A robot's drive wheel needs its tread. The wheel turns at about 137 rpm under 189 N, and up to 260 N over bumps, and passes 9 N m at peak. The robot often turns on the spot, on smooth indoor floors that may be damp.

The axle runs 70 mm above the floor, and the speed control counts on that radius.

Datum: the wheel's middle plane, outward positive. The aluminium hub offers a seat 116 across, from -18 to 20, with two grooves 5 wide and 1.5 deep that begin at -4 and 9. Inboard of -18 a separate cover, 115.8 across, continues to -22 and must stay removable. A hood covers the wheel from -23 to 23, with its underside 88 above the axle; the wheel can rise 10 toward it before its rubber buffers touch, and 14 with them squeezed to half.

We need 1600 a year.

Grip on smooth floors decides the material: natural rubber. I vulcanise it straight on to the primed hub, so there is no stretched ring that could creep under torque. The rubber flows into both grooves and keys itself sideways. At 9 N m the bond carries 155 N over some 13,800 mm², about 0.01 MPa.

The tread is 140 across at the crown and 129 at its sides, so the rubber is 12 thick in the middle and 6.5 at the edges. The crown keeps contact near the middle plane, which reduces scrubbing when the robot turns on the spot and holds the rolling radius steady.

It is 40 wide, from -20 to 20, inside the hood's width. The last 2 mm inboard reach over the cover's rim with 0.1 clearance and are not bonded to it, so the cover still comes off. When the buffers touch, 8 mm remain under the hood, and 4 mm with them squeezed to half.

The mould parts round the crown, the largest diameter, so both halves draw freely.

The part in build123d (millimetres):

```python
"""Tyre."""

from build123d import *

TYRE_D = 140
TYRE_W = 40
TYRE_SIDE_D = 129
HUB_D = 116
TYRE_KEYS, TYRE_KEY = (-4, 9), (5, 1.5)  # grooves that the tyre is vulcanised into: from, width and depth


def polygon(points):
    area = sum(a[0] * b[1] - b[0] * a[1] for a, b in zip(points, points[1:] + points[:1]))
    with BuildSketch() as shape:
        Polygon(*(points if area > 0 else points[::-1]), align=None)
    return shape.sketch


def rectangle(x0, x1, y0, y1):
    return [(x0, y0), (x1, y0), (x1, y1), (x0, y1)]


def turned(profile):
    """A solid of revolution about z from (radius, z) corners."""
    with BuildPart() as solid:
        with BuildSketch(Plane.XZ):
            add(polygon(profile))
        revolve(axis=Axis.Z)
    return solid.part


def ring(bore, outside, z0, z1):
    return turned(rectangle(bore / 2, outside / 2, z0, z1))


def tyre_keys():
    width, depth = TYRE_KEY
    return [ring(HUB_D - 2 * depth, HUB_D + 2, z, z + width) for z in TYRE_KEYS]


half, bore = TYRE_W / 2, HUB_D / 2
with BuildPart() as tyre:
    with BuildSketch(Plane.XZ):
        with BuildLine():
            Polyline((TYRE_SIDE_D / 2, -half), (bore, -half), (bore, half), (TYRE_SIDE_D / 2, half))
            ThreePointArc((TYRE_SIDE_D / 2, half), (TYRE_D / 2, 0), (TYRE_SIDE_D / 2, -half))
        make_face()
    revolve(axis=Axis.Z)
    add(tyre_keys())

result = tyre.part
```
